Please design the bottom of a tiny indoor servo's case, 300,000 a year. The datum is its underside, z = 0, at mid-length; x points to the cable end. The case above is 16 × 8.2 mm and meets it at z 3.9.

- Two thread-forming screws, 1.0 mm, come down at (7, ±3.1) to z 0.9 and clamp that end.
- Locating ribs on the case above, 6.9 over their faces, reach down to z 1.6.
- Two ribbed pegs, 0.8 across and 1.6 long, come down at (−7.1, 0.8) and (−7.1, 3.1) and must grip.
- A motor, 4.0 across, reaches down to z 1.3 at (−5.48, −1.66).
- A circuit board, 0.8 thick, lies flat inside with its top at z 1.4. It spans x −6.25 to 7.3 and is 6.8 wide, notched round motor and screws.
- A ribbon lead, 2.4 × 0.8, leaves over the board at the +x end. A tongue 2.6 wide presses on it from above, reaching 0.7 beyond the end wall.

A thin tray with one open side suits injection moulding in PA6, which also takes formed threads and pressed pegs. Floor and general walls are 0.6 mm, so the board lies on the floor with its top at 1.4. Outside and room have 0.5° of draft.

The motor stands so near the corner that its room, 0.1 mm clear of the can, leaves 0.34 mm of side wall. That is the thinnest place.

The screws get 0.8 mm pilots in corner columns, 3.5 deep, and about 3 mm of thread. The pegs get plain 0.7 mm holes, which their ribs bite into, in bosses tied to the end wall.

The lead's notch is 2.8 wide and starts at the board's top. Outside it, two cheeks stand out 0.7 mm and guard the sides of lead and tongue. The notch is open upward, so the mould needs no slide.

CAD program (build123d, mm):

```python
"""Bottom cover."""

import math
from collections import namedtuple
from build123d import *

case_l, case_w, corner_r = 16, 8.2, 0.6
seam_break = 0.06
wall, draft_angle = 0.6, 0.5
bottom_h = 3.9
inner_l, inner_w = case_l - 2 * wall, case_w - 2 * wall
lead_in = 0.15
gap = 0.1
knurl_press = 0.1
Mesh = namedtuple("Mesh", "module pinion wheel centres pressure_angle pinion_shift pinion_d wheel_d backlash root_clearance")
stack_centres = 4.15
meshes = [Mesh(0.15, 10, 31, 3.1, 20, 0.5, 1.94, 4.85, 0.03, 0.35),
          Mesh(0.16, 12, 40, 4.19, 20, 0.4, 2.38, 6.66, 0.03, 0.35),
          Mesh(0.2, 10, 31, stack_centres, 20, 0.4, 2.54, 6.56, 0.02, 0.25),
          Mesh(0.18, 12, 34, stack_centres, 25, 0.18, 2.6, 6.46, 0.02, 0.18),
          Mesh(0.25, 9, 24, stack_centres, 25, 0.23, 2.85, 6.48, 0.025, 0.18)]


def step(start, length, angle):
    return (start[0] + length * math.cos(math.radians(angle)), start[1] + length * math.sin(math.radians(angle)))


first_pin_angle, motor_angle = 163.5, 247
output_at = (case_l / 2 - case_w / 2, 0)
centre_at = step(output_at, stack_centres, 180)
first_at = step(centre_at, meshes[1].centres, first_pin_angle)
motor_at = step(first_at, meshes[0].centres, motor_angle)
screw_x = 7
screw_y = 3.1
screw_hole_d, pilot_d, pilot_depth, column_r = 1.1, 0.8, 3.5, 1
screws_at = [(screw_x, side * screw_y) for side in (-1, 1)]
peg_x = -7.1
peg_d = 0.8
peg_hole_depth = 2.8
low_pegs_at = [(peg_x, y) for y in (0.8, screw_y)]
low_boss_r = 0.75
channel_out = 0.7
channel_w = 4
channel_r = 0.25
tongue_w = 2.6
cheek_foot_r = 0.2
bottom_r = 0.3
motor_d = 4
board_t = 0.8
board_top = wall + board_t
LOW = (Align.CENTER, Align.CENTER, Align.MIN)


def level(z):
    return Plane.XY.offset(z)


def edges_at(shape, z, select=Select.ALL):
    return shape.edges(select).filter_by_position(Axis.Z, z - 1e-4, z + 1e-4).filter_by(lambda e: e.bounding_box().size.Z < 1e-4)


def drafted(sketch, height):
    """A sketch extruded up or down, its sides leaning in by the mould's draft."""
    z = sketch.faces()[0].center().Z
    with BuildPart() as prism:
        extrude(sketch, amount=abs(height), dir=(0, 0, math.copysign(1, height)))
        sides = prism.faces().filter_by(lambda f: abs(f.normal_at().Z) < 0.5)
        draft(sides, Plane((0, 0, z), z_dir=(0, 0, math.copysign(1, height))), draft_angle)
    return prism.part


def bore(d, depth, mouth=lead_in):
    """A hole that runs up from z = 0, with a lead-in at its mouth."""
    with BuildPart() as hole:
        Cylinder(d / 2, depth, align=LOW)
        Cone(d / 2 + mouth, d / 2, mouth, align=LOW)
    return hole.part


def corner_columns(places, radius):
    """Plan of columns that fill corners of the case, round toward its middle."""
    with BuildSketch() as plan:
        with Locations(*[(x + math.copysign(2, x), y + math.copysign(2, y)) for x, y in places]):
            RectangleRounded(4 + 2 * radius, 4 + 2 * radius, radius)
    return plan.sketch


def peg_bosses(radius):
    """Plan of what stands round the lower pegs, each tied to the end wall."""
    with BuildSketch() as plan:
        with Locations(*low_pegs_at):
            Circle(radius)
            Rectangle(wall, 2 * radius, align=(Align.MAX, Align.CENTER))
        add(corner_columns(low_pegs_at[-1:], radius))
    return plan.sketch


screw_columns, bosses = corner_columns(screws_at, column_r), peg_bosses(low_boss_r)
with BuildSketch(level(bottom_h)) as plan:
    RectangleRounded(case_l, case_w, corner_r)
with BuildSketch(level(bottom_h)) as cheek_plan:
    with Locations((case_l / 2, 0)):
        RectangleRounded(2 * channel_out, channel_w, channel_r)
with BuildSketch(level(bottom_h)) as room_plan:
    RectangleRounded(inner_l, inner_w, corner_r / 2)
    with Locations(motor_at):
        Circle(motor_d / 2 + gap)
    add(screw_columns, mode=Mode.SUBTRACT)
    add(bosses, mode=Mode.SUBTRACT)
outside, cheeks, room = drafted(plan.sketch, -bottom_h), drafted(cheek_plan.sketch, -bottom_h), drafted(room_plan.sketch, wall - bottom_h)
with BuildPart() as channel:
    add(cheeks)
    fillet(edges_at(channel, 0), cheek_foot_r)
with BuildPart() as cover:
    add(outside)
    fillet(edges_at(cover, 0), bottom_r)
    chamfer(edges_at(cover, bottom_h), seam_break)
    add(channel.part)
    add(room, mode=Mode.SUBTRACT)
    with Locations(*[Location((*at, bottom_h), (180, 0, 0)) for at in low_pegs_at]):
        add(bore(peg_d - knurl_press, peg_hole_depth, lead_in / 2), mode=Mode.SUBTRACT)
    with Locations((case_l / 2, 0, 0)):  # channel between the cheeks
        Box(channel_out, tongue_w + 2 * gap, bottom_h, align=(Align.MIN, Align.CENTER, Align.MIN), mode=Mode.SUBTRACT)
    with Locations((case_l / 2, 0, board_top)):  # notch for lead and tongue
        Box(4 * wall, tongue_w + 2 * gap, bottom_h, align=LOW, mode=Mode.SUBTRACT)
    with Locations(*[(*at, bottom_h) for at in screws_at]):
        CounterSinkHole(pilot_d / 2, screw_hole_d / 2, pilot_depth, 60)

result = cover.part
```
